This part takes a track motor's torque from its shaft to two chain sprockets: 23 N m at peak, with 473 N of chain pull shared by both.

Measure from the shaft's shoulder, outward. The shaft's end is 18 mm in diameter and 60 mm long. A round-ended 6 mm key, 32 mm long, is centred at 30 mm and stands 2.5 mm proud. The end is tapped M8 for a screw with a washer 23 mm in diameter and 4 mm thick, fitted from outside.

The sprockets are 6 mm thick, with mid-planes at 7.8 and 111.2 mm. Each has a 40 mm pilot bore and six 6.6 mm holes on a 60 mm circle. Between them, chain tabs pass 55 mm from the axis. The hull's wall is 10 mm behind the shoulder.

It runs in mud and water. Sprockets wear and must be replaceable. Forty a year.

Two sprockets on one short shaft end call for a spool, turned from aluminium bar and anodised black.

The bore is reamed to 18 mm and broached for the key. At peak the key's straight 26 mm press on it with 23,000 / 9 / (26 × 2.5) = 39 MPa, which aluminium bears. The bore is 59.9 mm long on a 60 mm seat, so the washer clamps on the shaft's end and doesn't crush the hub against the narrow shoulder. Beyond it the bore opens to 28 mm, and washer and screw go in from outside.

Two 74 mm flanges, 10 mm thick, carry the sprockets on their outer faces, centred on 40 mm pilots. Six M6 threads run through both flanges in one line, so the two sprockets' teeth match. Worn sprockets unscrew from the hub.

The waist is 36 mm in diameter. Over the wide bore this leaves a 4 mm wall, ample for half the chain pull.

The model, in FreeCAD:

```python
"""Sprocket hub."""

import math
import FreeCAD as App
import Part
from FreeCAD import Vector

SLIP = 0.06
LEAD = 0.5
TRACK_X = 237.5
TAB_REACH = 12.7
RIVET_X = 39
CHAIN_X = RIVET_X + TAB_REACH
SHAFT_END = 18
SHAFT_SEAT = 60
KEY_W = 6
KEYWAY_OUT = 2.8
HUB_X, HUB_PILOT, HUB_FLANGE, HUB_FLANGE_T, HUB_WAIST, HUB_BORE, HUB_PCD = 178, 40, 74, 10, 36, 28, 60
SPROCKET_T = 6
SPROCKET_XS = [TRACK_X + way * CHAIN_X - SPROCKET_T / 2 for way in (-1, 1)]
SIDES = (-1, 1)


def circle_of(d, count, start=45):
    return [(d / 2 * math.cos(a), d / 2 * math.sin(a)) for a in (math.radians(start + k * 360 / count) for k in range(count))]


def half_section(*corners):
    """Half the section of a turned piece from its corners (diameter, z); a third number chamfers that corner."""
    points, out = [Vector(c[0] / 2, 0, c[1]) for c in corners], []
    for k, (p, corner) in enumerate(zip(points, corners)):
        out += [p + (points[(k + way) % len(points)] - p).normalize() * corner[2] for way in SIDES] if len(corner) > 2 else [p]
    return Part.Face(Part.makePolygon(out + out[:1]))


HUB_STEP = SHAFT_SEAT - 0.1  # the washer is clamped on the shaft's end, so the screw doesn't crush the hub against the narrow shoulder


def keyway(length):
    """In a bore for the drive shaft, up from the origin."""
    return Part.makeBox(SHAFT_END / 2 + KEYWAY_OUT, KEY_W, length, Vector(0, -KEY_W / 2, 0))


near, far, pilot, step = SPROCKET_XS[0] + SPROCKET_T - HUB_X, SPROCKET_XS[1] - HUB_X, HUB_PILOT - SLIP, HUB_STEP
end = far + SPROCKET_T
section = half_section((SHAFT_END, 0, 0.3), (pilot, 0, LEAD), (pilot, near), (HUB_FLANGE, near, LEAD), (HUB_FLANGE, near + HUB_FLANGE_T), (HUB_WAIST, near + HUB_FLANGE_T), (HUB_WAIST, far - HUB_FLANGE_T),
                       (HUB_FLANGE, far - HUB_FLANGE_T), (HUB_FLANGE, far, LEAD), (pilot, far), (pilot, end, LEAD), (HUB_BORE, end, LEAD), (HUB_BORE, step), (SHAFT_END, step))
hub = section.revolve(Vector(0, 0, 0), Vector(0, 0, 1), 360)
hub = hub.cut(keyway(step))
for x, y in circle_of(HUB_PCD, 6, 30):
    hub = hub.cut(Part.makeCylinder(6 / 2, far, Vector(x, y, 0)))  # M6 through both flanges

result = hub
Part.show(result)
```
